A wired handset, 176 mm long, 88 mm wide, 48 mm high and 0.7 kg, lies in an open-ended sheet trough on a machine's mast, and this part closes an end so that the handset can't slide out. From the mast's face, the trough's 2 mm floor runs out to a front wall whose inside is at 102 mm, with a 2 mm radius in the bend. That wall is 31 mm high at its lower end, measured from the floor's underside. The operator, often in gloves, lifts the handset out many times a day. Expect rain and the odd knock; 400 pieces a year.

A stop for 0.7 kg needs little strength, so I take the trough's own 2 mm DC01, laser-cut flat and welded in.

It is 25 mm high, about half the handset's height. That stops it from sliding out, and leaves the upper half free for a gloved hand. Its top, 27 mm above the floor's underside, also stays below the front wall's lowest point, so no corner stands up to catch a sleeve.

The plate is 98 mm wide. It meets the front wall but ends 4 mm short of the mast, so the coated trough can be screwed on without the plate touching, and rain runs out through the gap. The lower outer corner is cut off by 3 mm to clear the trough's bend. The two upper corners are rounded to 3 mm for the hand.

CAD program (CadQuery, mm):

```python
"""Holder end."""

import cadquery as cq

THIN = 2

HOLDER_W = 104


def make_holder_end():
    """Keeps the handset from sliding out"""
    return (
        cq.Workplane("XY", origin=(2 * THIN, THIN, 0))
        .box(HOLDER_W - 3 * THIN, 27 - THIN, THIN, centered=False)
        .edges("|Z and >X and <Y")
        .chamfer(3)
        .edges("|Z and >Y")
        .fillet(3)
    )


result = make_holder_end()
```
